The front body shell of a dancing toy meets a rear shell at y = 0 and ties gearbox, pelvis, arms and head together. From the spin axis at floor level (x right, y forward, z up), the gearbox is screwed on at x ±15.4, z 111 and ±24.6, z 76, on y 4.4, and pushes up or down with 34 N when a limb is held; the pelvis is screwed on at ±8, z 57.5, on y 21; the head's 4.8 mm bosses pass at ±24, z 145; and arm heads, 25 mm across and 8.8 thick with 6.7 mm bores, turn about ±34.5, z 117.5 between caps. Trim brings 2 mm pegs at ±13.4, z 98.3, ±12.1, z 118.5 and ±6.5, z 68, and a 2.9 mm stalk at x 0, z 98.3; inside, a yoke slides 10 mm up and down with its front at y 17.3, and two arm links have theirs at y 6.7. Make 200,000 a year.

The screws, pegs and pivots of this shell all lie along y, so I mould it in ABS with all bosses, posts and ribs along that direction and no slides. The skin is 1.6 mm thick, and its sides lean 2 degrees at the seam for release.

Four 4.8 mm bosses reach back to the gearbox, and two short ones meet the pelvis. The shoulder posts are 6.4 mm thick, which leaves the arms 0.3 mm of play, and end in spigots that locate the rear shell.

Loops at the neck, braced by a flange, surround the head's bosses, so the head's screws clamp the neck too. Two ribs at x ±13.2 stop 0.2 mm ahead of the yoke and keep it on its crank. Two more, at ±21.3, hold the arm links on their pins. Their roots have 0.5 mm radii.

At the waist, where no screw sits on the seam, a 1.5 mm lip on each side lies inside the rear wall.

The model, in CadQuery:

```python
"""Torso front."""

import math
import cadquery as cq

WALL = 1.6
THIN = 1.2  # ribs
DRAFT = 0.0175  # 1 degree
PIN_DRAFT = 0.011  # 0.6 degrees, in holes for screws and axles
SHUT_OFF = 0.06  # 3.4 degrees, on the edge of a window where the mould's halves shut on each other
ROOT_R = 0.5  # at the roots of ribs
SKIN_LEAN = 0.035  # 2 degrees at the seam of a lofted half
SKIN_RINGS = 22
FAR = 45  # past any skin
SEAM = 0.1
PILOT_D = 1.8
CLEAR_D = 2.6
BOSS_D = 4.8
SPIGOT = 0.8
LUG = 1.5
LOOP_R = 4.1
PEG_HOLE_D = 2.1
PEG_HEAD_D = 3.4
LIP, LIP_T = 1.5, 1.1  # on the seam of a front shell, inside the wall of the rear one
STALK = 4
STALK_HOLE_D = 3.0
TORSO = tuple((z, -w, w, -rear, front, n_rear, n_front) for z, w, rear, front, n_rear, n_front in (
    (42.5, 6, 5, 5, 2, 2), (44, 17, 12.5, 13, 2, 2.1), (47.5, 25, 18, 20, 2.2, 2.3), (53, 31, 22.5, 25.5, 2.5, 2.4),
    (62, 35.5, 26, 28.5, 2.7, 2.4), (72, 36.5, 27.5, 29.5, 2.9, 2.5), (80, 35.5, 28, 29.5, 3, 2.6), (90, 32, 28, 29, 3.3, 2.7),
    (100, 30, 28, 28, 3.5, 2.7), (109, 32, 27.5, 26.5, 3.3, 2.7), (117, 33.5, 26.5, 24, 3, 2.6), (124, 33, 24, 20.5, 2.7, 2.5),
    (129, 30.5, 20.5, 17, 2.5, 2.3), (132, 24.5, 17, 13, 2.2, 2.1), (134.5, 13, 9, 7, 2, 2)))
NECK_A, NECK_B, NECK_FOOT, NECK_TOP, NECK_BLEND = 17.5, 15.3, 120, 142, 2
NECK_SLOPE = 0.03
NECK_FLANGE = 4
GILLS = ((30.8, 98), (32.3, 91), (34.8, 84))  # crests of the ribs under each arm
GILL_R, GILL_LENGTH = 6, 16
PELVIS_EDGE = ((0, 51), (11, 52.7), (19.5, 57), (25.5, 62.5), (30, 71), (32.5, 76.5), (35, 79.3), (40, 80.3))
PELVIS_LUGS = ((-8, 57.5), (8, 57.5))
PELVIS_LUG_Y = 21
WAIST_LIP = (81, 100)
CHEST_Z = 98.3
CHEST_SEAT_Y = 29
CHEST_SEAT_D = 18.4
CHEST_PEGS = ((13.4, CHEST_Z, 23.8), (12.1, 118.5, 19))  # x, z and the y of the pad that it is staked on
BELLY_PEGS = ((6.5, 68, 25.8),)
DOTS, DOT_D = ((0, 61, 30.1), (12.4, 61.4, 29.1), (-12.4, 61.4, 29.1)), 6.2
HEAD_SCREW_LOW = (24, 145)
RUN = 0.2
SHOULDER = (34.5, 117.5)
SHOULDER_FLAT = 31
SHOULDER_FLAT_Z = (101, 135)
CAP_R = 12.6
CAP_Y = 4.7
SHOULDER_POST_D = 6.4
ARM_HEAD_R = 12.5
WING_Y = 4.4
WING_SCREWS = ((15.4, 111), (24.6, 76))
SLIDER_Y = 12.3
SLIDER_T = 2
LINK_Y = 4.7
LINK_T = 2
YOKE_Y, YOKE_T = SLIDER_Y + SLIDER_T + RUN, 2.8
YOKE_GUIDE_X = 13.2


def both(*places):
    """Each place, and its mirror image across x = 0."""
    return [(hand * x, *rest) for x, *rest in places for hand in (1, -1)]


def several(*shapes):
    """Shapes to join or to cut in one go."""
    return cq.Workplane().newObject(shapes)


def pin(x, z, y0, y1, d, draft=DRAFT):
    """A round along y that is d across at y0 and widens toward y1."""
    plane, length = cq.Plane((x, y0, z), (0.6, 0, 0.8), (0, y1 - y0, 0)), abs(y1 - y0)
    body = cq.Solid.makeCone(d / 2, d / 2 + draft * length, length) if draft else cq.Solid.makeCylinder(d / 2, length)
    return body.moved(plane.location)


def bar(xs, zs, y0, y1, draft=DRAFT):
    """A block along y that spans xs and zs at y0 and widens toward y1."""
    (x0, x1), (z0, z1), grow = sorted(xs), sorted(zs), draft * (y1 - y0)
    if y1 < y0:
        x0, x1, z0, z1 = x0 + grow, x1 - grow, z0 + grow, z1 - grow
    return cq.Solid.makeWedge(x1 - x0, abs(y1 - y0), z1 - z0, -grow, -grow, x1 - x0 + grow, z1 - z0 + grow,
                              cq.Vector(x0, min(y0, y1), z0), cq.Vector(0, 0, 1))


def pilot(x, z, mouth, floor):
    """A hole along y for a tapping screw, which has its size 3 under the mouth."""
    way = math.copysign(1, mouth - floor)
    return pin(x, z, floor, mouth + way, PILOT_D - 2 * PIN_DRAFT * (abs(mouth - floor) - 3), PIN_DRAFT)


def spindle(radius, half_length):
    """An ellipsoid about z."""
    return (cq.Workplane("XZ").moveTo(0, -half_length).ellipseArc(radius, half_length, -90, 90).close()
            .revolve(360, (0, 0, 0), (0, 1, 0)).val())


def blend(rows, count):
    """Rows at even steps on smooth curves through the given ones, which never overshoot them."""
    steps = [math.hypot(b[0] - a[0], max(abs(v - u) for u, v in zip(a[1:5], b[1:5]))) for a, b in zip(rows, rows[1:])]
    rates = [[(v - u) / h for u, v in zip(a, b)] for a, b, h in zip(rows, rows[1:], steps)]
    slopes = [rates[0], *([2 * p * q / (p + q) if p * q > 0 else 0 for p, q in zip(a, b)] for a, b in zip(rates, rates[1:])), rates[-1]]
    out = []
    for i in range(count):
        s, k = i * sum(steps) / (count - 1), 0
        while k < len(steps) - 1 and s > steps[k]:
            s, k = s - steps[k], k + 1
        t, h = s / steps[k], steps[k]
        out.append([(1 + 2 * t) * (1 - t) ** 2 * a + t * (1 - t) ** 2 * h * p + t * t * (3 - 2 * t) * b + t * t * (t - 1) * h * q
                    for a, b, p, q in zip(rows[k], rows[k + 1], slopes[k], slopes[k + 1])])
    return out


def on_row(row, angle):
    """A point of the front of the section (z, x0, x1, y0, y1, n behind, n in front); n is 2 for an ellipse and more for a fuller one. The half leans in by its draft."""
    z, x0, x1, _, y1, _, n = row
    c, s = math.cos(math.radians(angle)), math.sin(math.radians(angle))
    r = (abs(c) ** n + abs(s) ** n) ** (-1 / n)
    y = y1 * r * s
    return cq.Vector((x0 + x1) / 2 + ((x1 - x0) / 2 - SKIN_LEAN * y) * r * c, y, z)


def skin(rows, depth=0.0):
    """The solid that lies depth under the front half of a lofted skin, which runs a little past y = 0."""
    rings, wires = blend(rows, SKIN_RINGS), []
    for k, row in enumerate(rings):
        points = []
        for a in range(-15, 196, 15):
            around = on_row(row, a + 1) - on_row(row, a - 1)
            along = on_row(rings[min(k + 1, SKIN_RINGS - 1)], a) - on_row(rings[max(k - 1, 0)], a)
            points.append(on_row(row, a) - around.cross(along).normalized() * depth)
        if k in (0, SKIN_RINGS - 1):
            level = sum(p.z for p in points) / len(points)
            points = [cq.Vector(p.x, p.y, level) for p in points]
        curve = cq.Edge.makeSpline(points, parameters=list(range(len(points))))
        wires.append(cq.Wire.assembleEdges([curve, cq.Edge.makeLine(points[-1], points[0])]))
    return cq.Solid.makeLoft(wires)


def lip(rows, angle, span):
    """A lip along one seam (angle 0 or 180) of a lofted front half, over a span of its rows: the root that grows from the wall, and the tongue."""
    seam = cq.Edge.makeSpline([on_row(row, angle) for row in blend(rows, SKIN_RINGS) if span[0] - 6 < row[0] < span[1] + 6])
    steps = [k / 60 for k in range(61) if span[0] < seam.positionAt(k / 60).z < span[1]][::2]
    way = math.cos(math.radians(angle))

    def strip(y, outer, inner):
        a, b = (cq.Edge.makeSpline([seam.positionAt(t) + seam.tangentAt(t).cross(cq.Vector(0, depth * way, 0)) + cq.Vector(0, y, 0) for t in steps],
                                   parameters=steps) for depth in (outer, inner))
        return cq.Wire.assembleEdges([a, b, cq.Edge.makeLine(a.startPoint(), b.startPoint()), cq.Edge.makeLine(a.endPoint(), b.endPoint())])

    inner = WALL + SEAM + LIP_T
    return (cq.Solid.makeLoft([strip(0, 0.5, inner), strip(16, 0.5, inner + 16 * DRAFT)], True),
            cq.Solid.makeLoft([strip(0, WALL + SEAM, inner), strip(-LIP, WALL + 3 * SEAM, inner - DRAFT)], True))


def loop_hole(x, z):
    """A hole for one of the head's bosses, through a neck loop in front of the seam."""
    return pin(x, z, -LUG - 1, LUG + 1, BOSS_D + SEAM + 2 * DRAFT * (SPIGOT + 2 * LUG), 0)


def neck(grow=0.0, top=NECK_TOP + 2):
    return cq.Workplane("XY", origin=(0, 0, NECK_FOOT)).ellipse(NECK_A + grow, NECK_B + grow).extrude(top - NECK_FOOT)


def below_waist(lift=0.0):
    """All that lies under the edge to the pelvis."""
    edge = [(x, z + lift) for x, z in PELVIS_EDGE]
    edge = [(-x, z) for x, z in edge[:0:-1]] + edge
    return (cq.Workplane("XZ", origin=(0, FAR, 0)).spline(edge)
            .lineTo(FAR, edge[-1][1]).lineTo(FAR, 35).lineTo(-FAR, 35).lineTo(-FAR, edge[0][1]).close()
            .extrude(2 * FAR))


def arm_ways():
    """Room for the arms' heads between the two torso shells."""
    return [*(bar((hand * (SHOULDER_FLAT - 2), hand * 80), (SHOULDER[1] - CAP_R - 0.4, NECK_TOP - 6), CAP_Y, -1, SHUT_OFF) for hand in (1, -1)),
            *(pin(x, z, CAP_Y, -1, 2 * ARM_HEAD_R + 0.6, SHUT_OFF) for x, z in both(SHOULDER))]


def neck_blend():
    """The neck flares into the chest."""
    rings = [(NECK_TOP - 7.5, -0.1, -0.1), (NECK_TOP - 9, 0.1, 0.25), (NECK_TOP - 10.5, 0.6, 1), (NECK_TOP - 12.5, 1, NECK_BLEND), (NECK_TOP - 16, 1, NECK_BLEND + 1)]
    return cq.Solid.makeLoft([cq.Wire.makeEllipse(NECK_A + a, NECK_B + b, cq.Vector(0, 0, z), cq.Vector(0, 0, 1), cq.Vector(1, 0, 0))
                              for z, a, b in rings])


def torso_form(depth):
    """The front half of the torso as a solid, depth under its surface."""
    form = cq.Workplane(obj=skin(TORSO, depth)).union(neck(-depth, NECK_TOP + 2 + depth))
    if not depth:
        form = form.union(neck_blend())
    for hand in (1, -1):
        form = form.cut(bar((hand * (SHOULDER_FLAT - depth), hand * 50), SHOULDER_FLAT_Z, -10, FAR))  # flat for the shoulder cap
        if depth:  # inside it
            form = form.edges().filter(
                lambda e: e.geomType() == "BSPLINE" and hand * e.positionAt(0.5).x > 25
                and e.positionAt(0.5).y > WALL and e.positionAt(0.5).z > SHOULDER_FLAT_Z[0] + WALL
            ).fillet(WALL / 2)
    return form


pegs, (roots, tongues) = both(*CHEST_PEGS, *BELLY_PEGS), zip(*(lip(TORSO, angle, WAIST_LIP) for angle in (0, 180)))
ribs = [*(bar((x - THIN / 2, x + THIN / 2), (74, 94), YOKE_Y + YOKE_T + RUN, FAR) for x, in both((YOKE_GUIDE_X,))),  # guide the yoke
        *(bar((x - THIN / 2, x + THIN / 2), (104.5, 116), LINK_Y + LINK_T + 0.3, FAR, PIN_DRAFT) for x, in both((21.3,)))]  # keep the links on their pins


def at_rib(edge):
    middle = cq.Vertex.makeVertex(*edge.positionAt(0.5).toTuple())
    return edge.geomType() == "BSPLINE" and any(rib.distance(middle) < SEAM for rib in ribs)


hollow = torso_form(WALL).cut(several(*ribs))
hollow = hollow.edges().filter(at_rib).fillet(ROOT_R)
inside = [*roots, *(pin(x, z, WING_Y, FAR, BOSS_D) for x, z in both(*WING_SCREWS)),  # carry the gearbox
          *(pin(x, z, y, FAR, PEG_HEAD_D + 1) for x, z, y in pegs), pin(0, CHEST_Z, CHEST_SEAT_Y - 4.5, FAR, 5.4)]
hollow = hollow.cut(several(*inside)).cut(several(*(pin(x, z, PELVIS_LUG_Y, FAR, BOSS_D) for x, z in PELVIS_LUGS)))
outside = [pin(0, CHEST_Z, CHEST_SEAT_Y, 20, CHEST_SEAT_D), *(pin(x, z, y, 20, DOT_D) for x, z, y in DOTS)]

# on the head's lower bosses
neck_loops = cq.Workplane("XZ").pushPoints(both(HEAD_SCREW_LOW)).circle(LOOP_R).extrude(-LUG)
for hand in (1, -1):
    (x, z), inner = HEAD_SCREW_LOW, NECK_A - WALL + SEAM
    corners = ((inner, NECK_TOP - 4.2), (NECK_A + 2, NECK_TOP - 3.6), (x + 1.2, z - LOOP_R + 0.3), (x - 2, z + LOOP_R - 0.7), (inner, NECK_TOP + 1))
    neck_loops = neck_loops.union(cq.Workplane("XZ").polyline([(hand * u, v) for u, v in corners]).close().extrude(-LUG))

# braces the loops
flange = (cq.Workplane("XY", origin=(0, 0, NECK_TOP - 3)).ellipse(NECK_A + NECK_FLANGE, NECK_B - 0.5).extrude(5)
          .intersect(cq.Workplane(obj=bar((-30, 30), (NECK_TOP - WALL, NECK_TOP + 3), -1, 20, -PIN_DRAFT))))

gills = [spindle(GILL_R, GILL_LENGTH).moved(cq.Location((x - math.copysign(GILL_R, x), 0, z), (1, 0, 0), 90)
                                            * cq.Location((0, 0, 0), (0, 0, 1), 180 * (x > 0)))
         for x, z in both(*GILLS)]

shell = (
    torso_form(0)
    .union(several(flange.val(), *outside))
    .union(several(*gills))
    .cut(several(bar((-99, 99), (-99, 240), 0, -2 * FAR, 0), bar((-30, 30), (NECK_TOP, NECK_TOP + 9), 0, 20, NECK_SLOPE)))
    .cut(hollow)
    .cut(below_waist(SEAM))
    .cut(several(*(pilot(x, z, PELVIS_LUG_Y, PELVIS_LUG_Y + 5.1) for x, z in PELVIS_LUGS)))
    .union(neck_loops)
    .cut(several(*arm_ways(), *(loop_hole(x, z) for x, z in both(HEAD_SCREW_LOW))))
)
for hand in (1, -1):
    x, z = hand * SHOULDER[0], SHOULDER[1]
    lug = pin(x, z, CAP_Y + LUG, CAP_Y, 2 * CAP_R - 4.4).intersect(bar((hand * (SHOULDER_FLAT - 1), hand * 50), (100, 135), -9, 9, 0))
    shell = (
        shell.union(several(lug, pin(x, z, 0, CAP_Y, SHOULDER_POST_D)))
        .union(pin(x, z, -THIN, 0, SHOULDER_POST_D - 2))  # spigot
        .cut(pin(x, z, 9, -2, CLEAR_D - 0.1, PIN_DRAFT))
    )

shell = (
    shell.union(several(*tongues))
    .cut(several(*(pin(x, z, y - 1, FAR, PEG_HOLE_D - 2 * DRAFT) for x, z, y in pegs)))
    .cut(pin(0, CHEST_Z, CHEST_SEAT_Y - STALK - 1, FAR, STALK_HOLE_D - 2 * DRAFT))
    .cut(several(*(pilot(x, z, WING_Y, WING_Y + 14) for x, z in both(*WING_SCREWS))))
)

result = shell
```
